Design the driven pivot of a spray robot's wrist yoke, 40 a year. Distances run outward along the pivot's axis from the wrist's mid-plane.

The aluminium yoke has a 24 mm bore from 22 to 43.5 mm, with a 6 mm cross hole at 33. Next a lip seal for a 25 mm shaft runs at 44.5 to 50.5, with glaze and water on its inner side. A ball bearing, 25 × 37 × 7, sits in the fixed housing at 51 to 58 and must be held on its outer side. Last comes a toothed pulley, bore 20, from 62 to 82, with a 6 mm cross hole at 72.

The pulley turns the yoke with up to 36 N m, and its belt pulls sideways with 1.1 kN. The yoke is already between the housing's arms when this part goes in from outside.

It is a stepped pin, turned from 304 bar because the seal's track is wet.

The steps follow the order of fitting. The bearing goes on from the yoke's end, over 24 mm and onto the 25 mm seat, until it meets a 28.5 mm collar. Pin and bearing then enter the housing together from outside, and the 24 mm end is pressed into the yoke with 0.02 mm of interference. The same 25 mm diameter serves the seal. A square step up to it at 43.5 mm would put an edge 0.5 mm high in the way of the seal's lip, and could cut it as the pin goes in. So the pin rises by a 30° lead, from 24 mm across at 43.5 to 25 mm at 44.4, just short of the seal, and is polished smooth where the lead runs into the seal's track.

A light press alone shouldn't carry the drive, so a 6 mm spring pin crosses the yoke at 33 mm and another crosses the pulley at 72. At 36 N m the pulley's pin carries 36 / 0.020 = 1.8 kN at each side.

Where the pulley's seat meets the collar, the belt bends the 20 mm section with 1.1 kN × 10 mm, or 14 MPa. The pulley slides on against the collar, which also sets its place.

CAD program (build123d, mm):

```python
"""Bend trunnion."""

from collections import namedtuple
from build123d import *

UP = (Align.CENTER, Align.CENTER, Align.MIN)
DOWN = (Align.CENTER, Align.CENTER, Align.MAX)
CUT = Mode.SUBTRACT
SEAT = 0.01
SLIP = 0.02
BITE = 0.02
DOWEL_FLOAT = 1
G_EIGHTH, G_QUARTER = 9.73, 13.157  # pipe threads
PITCH = {3: 0.5, 4: 0.7, 5: 0.8, 6: 1, 8: 1.25, 10: 1.5, 12: 1.75, 16: 2, 20: 1.5, 32: 1.5, 36: 1.5, 40: 1.5, G_EIGHTH: 0.907, G_QUARTER: 1.337}
Bore = namedtuple("Bore", "places d depth kind through lead", defaults=(0,))


def drilled(places, d, depth, through=True):
    return Bore(places, d, depth, "drill", through)


def at(x, y, z, way=(0, 0, 1)):
    """A place on a face, its z pointing out of the metal."""
    return Plane((x, y, z), z_dir=way).location


def moved(places, by):
    return [place * Pos(0, 0, by) for place in places]


def slot_plan(b):
    with BuildSketch() as plan:
        SlotCenterToCenter(DOWEL_FLOAT, b.d)
    return plan.face()


def slot_room(b):
    with BuildPart() as room:
        extrude(slot_plan(b), amount=b.depth + b.through, dir=BELOW)
        extrude(Pos(0, 0, -b.lead) * slot_plan(b), amount=1.5 * b.lead, taper=-45)
    return room.part


def drill(bores):
    """Cuts these holes in the piece being built. A blind thread runs out in its core hole."""
    for b in bores:
        if b.kind == "slot":
            add([place * slot_room(b) for place in b.places], mode=CUT)
            continue
        with Locations(*moved(b.places, 1)):
            Cylinder(b.d / 2, b.depth + 1 + b.through, align=DOWN, mode=CUT)
        if b.lead:
            with Locations(*moved(b.places, -2 * b.lead)):
                Cone(b.d / 2 - b.lead, b.d / 2 + 1.5 * b.lead, 2.5 * b.lead, align=UP, mode=CUT)
        if b.kind == "tap" and not b.through:
            with Locations(*moved(b.places, -b.depth)):
                Cylinder(round(b.d - PITCH[b.d] + 0.01, 1) / 2, 2 * PITCH[b.d], align=DOWN, mode=CUT)


def broken(profile, edge=0.5):
    """A lathe profile of (diameter, z) corners, counter-clockwise, with its square outer corners chamfered, save where a side is no longer than 3.5 times edge."""
    points, out = [Vector(d / 2, z) for d, z in profile], []
    for k, p in enumerate(points):
        come, go = p - points[k - 1], points[(k + 1) % len(points)] - p
        if p.X > 0 and come.normalized().cross(go.normalized()).Z > 0.99 and min(come.length, go.length) > 3.5 * edge:
            out += [p - come.normalized() * edge, p + go.normalized() * edge]
        else:
            out.append(p)
    return [(round(p.X, 4), round(p.Y, 4)) for p in out]


def section(profile, edge=0.5):
    with BuildSketch(Plane.XZ) as sketch:
        Polygon(*broken(profile, edge), align=None)
    return sketch.sketch


def steps(*rows, bore=0):
    """A shaft's profile from (diameter, from, to) rows; bore is a diameter, or such rows."""
    inside = bore if isinstance(bore, list) else [(bore, rows[0][1], rows[-1][2])]
    return [(d, z) for d, a, b in rows for z in (a, b)] + [(d, z) for d, a, b in inside[::-1] for z in (b, a)]


ACROSS_Y = (0, 1, 0)
BELOW = (0, 0, -1)
Bearing = namedtuple("Bearing", "bore outside width")  # sealed and greased for life, with C3 play for their tight seats
B6805 = Bearing(25, 37, 7)
FORE_HALF = 58
PULLEY_WIDE = 20


def cross_pin(z, d, across, turn=0):
    return [drilled([Rot(0, 0, turn) * at(0, across / 2, z, ACROSS_Y)], d, across)]


BELT_PLANE = FORE_HALF + 14
YOKE_HALF = 43.5
YOKE_BORE = 24
YOKE_PIN = 33
SEAL_LEAD = 0.86  # length of the 30 degree lead up to the seal's track, polished to spare the lip
BEND_PULLEY_BORE = 20
CROSS_SHAFT_END = BELT_PLANE + PULLEY_WIDE / 2
BEND_TRUNNION = steps((YOKE_BORE + BITE, 23, YOKE_HALF), (B6805.bore + SEAT, YOKE_HALF + SEAL_LEAD, FORE_HALF), (28.5, FORE_HALF, CROSS_SHAFT_END - PULLEY_WIDE), (BEND_PULLEY_BORE - SLIP, CROSS_SHAFT_END - PULLEY_WIDE, CROSS_SHAFT_END))
BEND_TRUNNION_HOLES = cross_pin(YOKE_PIN, 6, YOKE_BORE) + cross_pin(BELT_PLANE, 6, BEND_PULLEY_BORE)
profile = BEND_TRUNNION
bores = BEND_TRUNNION_HOLES
edge = 0.5

with BuildPart() as piece:
    revolve(section(profile, edge), axis=Axis.Z)
    drill(bores)

result = piece.part
```
